A robot joint's brake catches the motor shaft with a sliding plate, and this part lets that plate slip before the gear is hurt: two lining rings, Ø45 to Ø51.6, clamp it with up to 83 N so that it gives at 1.4 N·m. Taking the lower lining's face as zero, the part lies in a Ø52 bore that narrows to Ø45 below, the motor's windings begin at −3.8 mm, and a Ø28.8 shaft turns through the middle. It carries four Ø4 guide pins evenly on Ø37, their pressed-in tips knurled to Ø4.06, each inside a spring 4.2 mm long that ends at 6.5 mm, and after a catch's first jerk the plate pulls the pins sideways at 9.7 mm with 5 N·m in all; 3,000 a year, running dry.

The linings want a thin, flat rim and the pins want depth, so the disc has both: a 1 mm rim of Ø51.8, centred by the bore, and a Ø44 hub 4.4 mm deep that passes through the linings.

After a catch's first jerk, which is harder, each pin sees 5 / (4 × 0.0185) = 68 N. In a 1 mm plate the tilting pin would press the hole's edges with about 6 × 626 / (4 × 1²) = 940 MPa. In the hub it is 6 × 653 / (4 × 4.4²) = 51 MPa.

The hub's top is at 2.3 mm, which gives the springs their 4.2 mm. Its underside is at −2.1 mm, 1.7 mm clear of the windings. The Ø30.4 bore clears the shaft by 0.8 mm all round.

It is turned from 42CrMo4 tube, since the middle is open anyway, and the pin holes are reamed for a press fit.

The model, in FreeCAD:

```python
"""Brake disc. A thin rim between the linings, and a deep hub that seats the guide pins. Here z = 0 lies 4.9 mm above the lower lining's face."""

import math

import FreeCAD as App
import Part
from FreeCAD import Vector

DISC_R = 25.8
DISC_BORE = 15.2
RECESS_DEPTH = 5.4
LINING = 0.5
DISC_RIM, HUB_R, HUB_TOP, HUB_BOTTOM = 1, 22, -2.6, -7
DISC_DEPTH = RECESS_DEPTH - LINING
DISC_TOP = DISC_RIM - DISC_DEPTH
PIN_CIRCLE = 18.5
PIN_D = 4
GUIDES = 4


def half_section(points):
    """The face that a round piece is revolved from; points are (radius, z)."""
    return Part.Face(Part.makePolygon([Vector(r, 0, z) for r, z in points + points[:1]]))


def circle_of(r, count, start=0, z=0):
    angles = [math.radians(start + 360 * k / count) for k in range(count)]
    return [Vector(r * math.cos(a), r * math.sin(a), z) for a in angles]


def drill(shape, points, d, depth):
    return shape.cut([Part.makeCylinder(d / 2, depth, p, Vector(0, 0, -1)) for p in points])


def disc_profile():
    r, edge = DISC_R + 0.1, 0.3
    return [(DISC_BORE, HUB_BOTTOM), (HUB_R - edge, HUB_BOTTOM), (HUB_R, HUB_BOTTOM + edge), (HUB_R, -DISC_DEPTH), (r, -DISC_DEPTH), (r, DISC_TOP),
            (HUB_R, DISC_TOP), (HUB_R, HUB_TOP - edge), (HUB_R - edge, HUB_TOP), (DISC_BORE, HUB_TOP)]


disc = half_section(disc_profile()).revolve(Vector(0, 0, 0), Vector(0, 0, 1), 360)
disc = drill(disc, circle_of(PIN_CIRCLE, GUIDES, 45, HUB_TOP), PIN_D, HUB_TOP - HUB_BOTTOM)

result = disc
Part.show(result)
```
